- Joins a folding rotor arm to a quadcopter's frame, at all four corners; 32,000 a year. Left and right are mirror images.
- Datum: arm axis, x outward, y toward the folding side, z along the hinge pin.
- Frame: M3 threads at x = −17 and −29, y = ±10.5. From its pads to its rim is 22 mm; the gap in its wall at x = −10 is 29.2 mm wide.
- Hinge: 4 mm pin at (0, 18), through the arm's 13.4 mm high tongue and its disc springs. The arm butts at x = 21.
- 3 mm fold stops: (−5.7, 13.1) on front arms, (−6.4, 21.9) on rear ones.
- Locking sleeve: slides over a seat of 13.2 mm radius at x = 9, tapering 0.6° outward, and grips two 3.6 mm pegs at x = 14.5, above and below, reaching radius 14.8.
- A cable bundle follows the axis through a grommet for a 10 mm hole in a 1.5 mm wall.
- Load: 27 N upward at x = 224. Rain.

At 32,000 a year and with this much shape, the root is die-cast in A380. It is the same above and below its middle plane. Turned over, it serves the other side of the aircraft, and holes for both fold stops let it serve front and rear, so one die does for four corners.

If the pin takes the whole moment, 27 N × 224 mm over 18 mm between the cheeks' middles puts about 335 N on each. On 3.9 mm of cheek and a 4 mm pin that is 21 MPa. The outer pair of screws sees 27 × 253/12 = 570 N, or 285 N each.

The fork opens toward the folding side, so the tongue can swing out. Its room and the harness way are drawn by two slides, which leave a 1.5 mm web with the grommet's hole between them. The sleeve's pegs are cast on.

Pin and stop holes are reamed through both cheeks in line, 0.02 mm under the pins, for a press fit.

CAD program (build123d, mm):

```python
"""Arm root. The same above and below, so that it serves all four corners."""

import math
from collections import namedtuple
from build123d import *

DRAFT = 1  # degrees, on cast and moulded walls
TIGHT = 0.02
SIDES = (1, -1)
DOWN = (0, 0, -1)
CLEAR = {2: 2.2, 2.5: 2.8, 3: 3.4, 4: 4.5}  # clearance holes
Arm = namedtuple("Arm", "x y heading length fold blade")
FRONT = Arm(x=65, y=118, heading=34, length=196, fold=119, blade=115)
REAR = Arm(x=62, y=-76, heading=-43, length=224, fold=47, blade=101)
HINGE_Y = 18
HINGE_D = 4
STOP_R = 7.5
STOP_D = 3
ROOT_H, ROOT_W, ROOT_BACK, ROOT_FACE, ROOT_END = 22, 28, -33, -9.5, 21
GROMMET_HOLE = 10
GROMMET_T = 1.5
ROOT_SCREWS = [(x, y) for x in (-17, -29) for y in (-10.5, 10.5)]
FORK = 14
SEAT_R, SEAT_TAPER = 13.2, 0.6  # the sleeve's seat on root and knuckle, at the sleeve's mouth
SLEEVE_X = 9
PEG_X, PEG_D, PEG_R = 14.5, 3.6, 14.8


def tan(degrees):
    return math.tan(math.radians(degrees))


def polar(radius, degrees, x=0, y=0):
    return x + radius * math.cos(math.radians(degrees)), y + radius * math.sin(math.radians(degrees))


def shape(points, radius=0):
    """A polygon with rounded corners."""
    turn = sum(a[0] * b[1] - a[1] * b[0] for a, b in zip(points, [*points[1:], points[0]]))
    with BuildSketch() as sketch:
        Polygon(*(points if turn > 0 else points[::-1]), align=None)
        if radius:
            fillet(sketch.vertices(), radius)
    return sketch.face()


def block(x0, x1, y0, y1, radius=0):
    return shape([(x0, y0), (x1, y0), (x1, y1), (x0, y1)], radius)


def disc(d, x=0, y=0):
    with BuildSketch() as sketch:
        with Locations((x, y)):
            Circle(d / 2)
    return sketch.face()


def prism(outlines, start, end, draft=0, plane=Plane.XY, mode=Mode.ADD):
    """Extrudes one outline or several on a plane, from one height to another; they narrow by the draft on their way."""
    way, solids = plane.z_dir * (end - start), []
    for outline in outlines if isinstance(outlines, list) else [outlines]:
        solid = Solid.extrude(plane.offset(start) * outline, way)
        walls = solid.faces().filter_by(lambda f: abs(f.normal_at().dot(plane.z_dir)) < 0.01)
        solids.append(solid.draft(walls, Plane(plane.offset(start).origin, z_dir=way), draft) if draft else solid)
    add(solids, mode=mode)


def parted(outlines, half, draft=DRAFT, plane=Plane.XY, mode=Mode.ADD):
    """Outlines extruded to both sides of the parting plane."""
    for side in SIDES:
        prism(outlines, 0, side * half, draft, plane, mode)


def turned(profile, plane=Plane.XY, mode=Mode.ADD):
    """Revolves points (radius, height) about a plane's z axis."""
    section = Plane(plane.origin, x_dir=plane.x_dir, z_dir=-plane.y_dir)
    revolve(section * shape(profile), Axis(plane.origin, plane.z_dir), mode=mode)


def ring(bore, d, start, end, plane=Plane.XY, mode=Mode.ADD):
    turned([(bore / 2, start), (d / 2, start), (d / 2, end), (bore / 2, end)], plane, mode)


def hole(at, along, d, depth, **more):
    """A hole of a drill jig: may be tapped, reamed or countersunk."""
    return dict(at=tuple(at), along=tuple(along), d=d, depth=depth, **more)


def drill(holes):
    cutters = []
    for h in holes:
        plane, r = Plane(h["at"], z_dir=h["along"]), h.get("ream", h["d"]) / 2
        mouth = [(r, -0.2)]
        if "tap" in h:
            mouth = [(h["tap"] / 2, -0.2), (h["tap"] / 2, h["tap_depth"]), (r, h["tap_depth"])]
        if "countersink" in h:
            mouth = [(h["countersink"] / 2, -1), (h["countersink"] / 2, 0), (r, h["countersink"] / 2 - r)]
        profile = shape([(0, mouth[0][1]), *mouth, (r, h["depth"]), (0, h["depth"] + r / tan(59))])
        cutters.append(Solid.revolve(plane.location * Plane.XZ.location * profile, 360, Axis(plane.origin, plane.z_dir)))
    add(cutters, mode=Mode.SUBTRACT)


ALONG_X = Plane.YZ  # its z is +x
SIDE_VIEW = Plane.XZ  # its z is -y


def seat(x):
    """Radius of the cone that root and knuckle form together."""
    return SEAT_R - (x - SLEEVE_X) * tan(SEAT_TAPER)


def stop_pin(arm):
    return polar(STOP_R, 90 + arm.fold + math.degrees(math.asin(STOP_D / 2 / STOP_R)), 0, HINGE_Y)


ROOT_HOLES = [hole((0, HINGE_Y, ROOT_H / 2), DOWN, HINGE_D - 0.2, ROOT_H + 2, ream=HINGE_D - TIGHT),
              *[hole((*stop_pin(arm), ROOT_H / 2), DOWN, STOP_D - 0.2, ROOT_H + 2, ream=STOP_D - TIGHT) for arm in (FRONT, REAR)],
              *[hole((x, y, ROOT_H / 2), DOWN, CLEAR[3], ROOT_H + 1) for x, y in ROOT_SCREWS]]
FORK_FLOOR = ROOT_FACE + 0.3
FORK_ROOM, HARNESS_WAY = block(-7.4, 40, -FORK / 2 - 0.27, FORK / 2 + 0.27, 1.5), block(-7.7, 7.7, -8.4, 8.4, 3)


def butt_draft(way):
    """Root and knuckle butt along their parting lines; above and below, the end faces fall back by their draft."""
    back = ROOT_END + way * 15 * tan(0.6)
    prism(shape([(ROOT_END, 0), (back, 15), (ROOT_END - way, 15), (ROOT_END - way, -15), (back, -15)]), -15, 15, plane=SIDE_VIEW, mode=Mode.SUBTRACT)


machined = True

with BuildPart() as root:
    parted(block(ROOT_BACK, ROOT_FACE - 1, -9.5, 9.5, 1.5), ROOT_H / 2)
    for x, y in ROOT_SCREWS:
        parted(block(x - 3.4, FORK_FLOOR, y - 3.3, y + 3.3, 3) if x > ROOT_BACK + 8 else disc(7, x, y), ROOT_H / 2)
    parted(block(ROOT_FACE - 3.5, FORK_FLOOR + 0.6, -ROOT_W / 2, ROOT_W / 2, 0.8), ROOT_H / 2)  # closes the gap in the frame's wall
    parted(shape([(FORK_FLOOR + 0.1, 0), (7.5, 0), (7.5, HINGE_Y + 3), (3, HINGE_Y + 7.5), (FORK_FLOOR + 0.1, HINGE_Y + 7.5)], 2.5), ROOT_H / 2)  # cheeks
    turned([(0, ROOT_FACE - 0.3), (ROOT_H / 2 - 0.5, ROOT_FACE - 0.3), (seat(ROOT_FACE + 4), ROOT_FACE + 4), (seat(ROOT_END), ROOT_END - 0.5), (seat(ROOT_END) - 0.5, ROOT_END), (0, ROOT_END)], ALONG_X)
    butt_draft(-1)
    for side in SIDES:  # bayonet pegs
        prism(disc(PEG_D, PEG_X, 0), side * (SEAT_R - 1), side * PEG_R)
    prism(FORK_ROOM, ROOT_END, FORK_FLOOR, 0.5, ALONG_X, Mode.SUBTRACT)
    prism(HARNESS_WAY, ROOT_BACK, FORK_FLOOR - GROMMET_T, 1.5, ALONG_X, Mode.SUBTRACT)
    ring(0, GROMMET_HOLE, FORK_FLOOR - GROMMET_T, FORK_FLOOR, ALONG_X, Mode.SUBTRACT)
    if machined:
        drill(ROOT_HOLES)

result = root.part
```
